Please design the body that carries a spring-loaded slider in a guitar's rear cavity. Take the cavity floor as height zero and the rear stop face as length zero.

The slider's axis is 7 mm above the floor. Its two shafts, both 6.43 mm h7, need guides in line with 0.05 to 0.15 mm of play. A 10 mm nut head seats on the rear stop face; its shaft has a 0.4 mm root radius. A 9.5 mm spring bears on the other side of that guide, 5 mm ahead. The front guide ends at 47 mm and starts no nearer than 40 mm. Another 10 mm head turns between the guides.

The spring pushes rearward with up to 72 N. Each guide must let the user take up play or lock the shaft with an M2.5 × 10 pan-head screw. Four 2.2 mm wood screws with 4 mm heads hold the unit down. Room is 22 mm wide and 16 mm high. We need 1,500 a year.

At 1,500 a year, tooling for a casting or forging does not pay, so I mill this from free-cutting brass bar. Two 5 mm posts stand on a 1.5 mm base, 11 mm wide. The 72 N acts 6.25 mm above the base's middle, giving about 110 MPa in bending, well below yield.

Both bores are reamed 6.5 H7 from the rear, so they line up and leave 0.07 to 0.10 mm of play. A 0.5 mm chamfer at the stop face clears the shaft's root radius.

A 2 mm slit runs from each post's top through the bore to the base, which becomes the hinge. The clamp screw crosses above the bore, clear in one jaw and threaded in the other. Four ears on a 28 × 15 mm pattern keep the wood screws outside the turning head. Their 2.8 mm holes leave each screw head a 0.5 mm ring. The 2.2 mm blends beside the ears admit a 4 mm cutter.

The part in CadQuery (millimetres):

```python
"""Frame. The cavity floor is z = 0. Length runs forward along +y from the frame's middle, so the rear stop face is at y = -23.5."""

import cadquery as cq

FRAME_L, FRAME_W, FRAME_H, CORNER_R = 47, 11, 14.5, 0.5
BASE_T, POST_T, POST_CHAMFER, SLIT_W = 1.5, 5, 1, 2
EAR_ALONG, EAR_ACROSS, EAR_D, EAR_BLEND_R = 28, 15, 4.8, 2.2
EAR_HOLE_D, EAR_BREAK = 2.8, 0.1  # kept to the coarse clearance for ST2.2, so that the heads seat all round
AXIS_Z, BORE_D = 7, 6.5  # both guides are reamed H7, in line
BORE_CHAMFER = 0.5  # clears the root of the stop nut's sleeve
CLAMP_Z = 12.3
CLAMP_CLEAR_D = 2.7  # in the jaw under the head; the other jaw is tapped
CLAMP_D = 2.5
POST_Y, POST_INNER_Y, JAW_W = (FRAME_L - POST_T) / 2, FRAME_L / 2 - POST_T, (FRAME_W - SLIT_W) / 2


def make_base():
    ears = (
        cq.Workplane("XY")
        .rarray(EAR_ACROSS, EAR_ALONG, 2, 2)
        .circle(EAR_D / 2)
        .extrude(BASE_T)
    )
    sides = cq.selectors.BoxSelector(
        (-FRAME_W / 2 - 0.01, -POST_INNER_Y, 0), (FRAME_W / 2 + 0.01, POST_INNER_Y, BASE_T)
    )
    return (
        cq.Workplane("XY")
        .rect(FRAME_W, FRAME_L)
        .extrude(BASE_T)
        .edges("|Z")
        .fillet(CORNER_R)
        .union(ears)
        .edges("|Z")
        .edges(sides)
        .fillet(EAR_BLEND_R)
    )


# Posts, their jaws, and the chamfers on the jaws' inner top edges
posts = (
    cq.Workplane("XY")
    .rarray(1, 2 * POST_Y, 1, 2)
    .rect(FRAME_W, POST_T)
    .extrude(AXIS_Z)
    .edges("|Z")
    .fillet(CORNER_R)
)
jaws = (
    cq.Workplane("XY")
    .workplane(offset=AXIS_Z)
    .rarray(JAW_W + SLIT_W, 2 * POST_Y, 2, 2)
    .rect(JAW_W, POST_T)
    .extrude(FRAME_H - AXIS_Z)
    .edges("|Z")
    .fillet(CORNER_R)
)
chamfers = (
    cq.Workplane("YZ")
    .polyline(
        [
            (-POST_INNER_Y, FRAME_H - POST_CHAMFER),
            (POST_INNER_Y, FRAME_H - POST_CHAMFER),
            (POST_INNER_Y + POST_CHAMFER, FRAME_H),
            (-POST_INNER_Y - POST_CHAMFER, FRAME_H),
        ]
    )
    .close()
    .extrude(FRAME_W, both=True)
)
frame = posts.union(jaws).cut(chamfers)

# Base with its screw ears; in fitting it is pushed back onto the shanks before they are tightened
frame = (
    frame.union(make_base())
    .copyWorkplane(cq.Workplane("XY", origin=(0, 0, BASE_T)))
    .rarray(EAR_ACROSS, EAR_ALONG, 2, 2)
    .cskHole(EAR_HOLE_D, EAR_HOLE_D + 2 * EAR_BREAK, 90)
)

# Guides
frame = (
    frame.copyWorkplane(cq.Workplane("XZ", origin=(0, -FRAME_L / 2, 0)))
    .pushPoints([(0, AXIS_Z)])
    .cskHole(BORE_D, BORE_D + 2 * BORE_CHAMFER, 90)
)

# Clamps: each screw draws the jaws of its slit post together, to take up play or to lock the slider
frame = (
    frame.copyWorkplane(cq.Workplane("YZ", origin=(FRAME_W / 2, 0, 0)))
    .pushPoints([(-POST_Y, CLAMP_Z), (POST_Y, CLAMP_Z)])
    .cboreHole(CLAMP_D, CLAMP_CLEAR_D, FRAME_W / 2)
)

# The slit runs on under the guide to the base, so that the jaws close the play and spring back
slit = cq.Workplane("XY", origin=(0, 0, BASE_T)).box(
    SLIT_W, FRAME_L, FRAME_H, centered=(True, True, False)
)

result = frame.cut(slit)
```
